A 4 mm plastic panel closes the front of a robot's base. It hangs from the base plate by two of these, so 10 are needed a year.

Datum is an M5 thread in the underside of the base plate; y points toward the panel and z down. The panel's back face is upright at y = 20. It has a 5.5 mm hole at z = 45. A block under the same plate begins at y = -26.5.

The panel comes off for service. Once it is on, nobody can reach behind it, so its screw has to work from outside alone. Somebody leaning or kicking puts up to 60 N on each fixing, square to the panel. Dusty, sometimes damp from mopping.

An angle of 3 mm aluminium 5052-H32 joins the two faces: laser cut, 22 mm wide, one bend. It needs no coating against damp floors.

The flat leg has a 5.5 mm hole for the M5 screw and ends 14 mm behind it, 12.5 mm short of the block. The other leg hangs down with its outer face at y = 20, where the panel lies against it. It runs 14 mm past the panel's hole.

A 6.4 mm hole there takes a self-clinching M5 nut, pressed in from behind. The nut can't turn or fall out, so the panel's screw needs only a key from outside.

The 60 N push acts 43.5 mm below the flat leg's middle and makes 2.6 N m. At the screw hole 16.5 mm of width remain, a section modulus of 25 mm³. That gives 105 MPa, a little over half the alloy's yield.

CAD program (build123d, mm):

```python
"""Panel bracket. Its origin is the brief's datum, but here x points toward the panel and z up."""

from build123d import *

THROAT_R = 12
PANEL_T = 4
LOWER_Y = 380
LOWER_SCREW = (186, 90)
BASE_Z = 135
SHEET_T, BEND_RADIUS = 3, {3: 4, PANEL_T: THROAT_R}
CLEARANCE = {3: 3.4, 4: 4.5, 5: 5.5, 6: 6.6, 8: 9}
CLINCH = {4: (5.4, 7.9), 5: (6.4, 8.7)}  # self-clinching nuts: hole and body


def bent_section(line, thickness):
    """Sheet along a middle line."""
    with BuildSketch(mode=Mode.PRIVATE) as area:
        with BuildLine():
            FilletPolyline(*line, radius=BEND_RADIUS[thickness] + thickness / 2)
        trace(line_width=thickness)
    return area.sketch


def drilled(plane, points, d, depth):
    """Plain bores that go in from a plane, against its normal."""
    return [plane.location * Pos(*p, -depth) * Solid.make_cylinder(d / 2, depth) for p in points]


PANEL_BRACKET_Y = LOWER_Y - 24
PANEL_BRACKET_LINE = [(-14, -SHEET_T / 2), (LOWER_Y - PANEL_T - PANEL_BRACKET_Y - SHEET_T / 2, -SHEET_T / 2), (LOWER_Y - PANEL_T - PANEL_BRACKET_Y - SHEET_T / 2, LOWER_SCREW[1] - BASE_Z - 14)]
PANEL_BRACKET_FACE = Plane.YZ.shift_origin((0, 0, LOWER_SCREW[1] - BASE_Z)).offset(LOWER_Y - PANEL_T - PANEL_BRACKET_Y)


def bent(line, thickness, width):
    with BuildPart(mode=Mode.PRIVATE) as sheet:
        with BuildSketch(Plane.XZ):
            add(bent_section(line, thickness))
        extrude(amount=width / 2, both=True)
    return sheet.part


with BuildPart() as bracket:
    add(bent(PANEL_BRACKET_LINE, SHEET_T, 22))
    add(drilled(Plane.XY, [(0, 0)], CLEARANCE[5], SHEET_T), mode=Mode.SUBTRACT)
    add(drilled(PANEL_BRACKET_FACE, [(0, 0)], CLINCH[5][0], SHEET_T), mode=Mode.SUBTRACT)

result = bracket.part
```
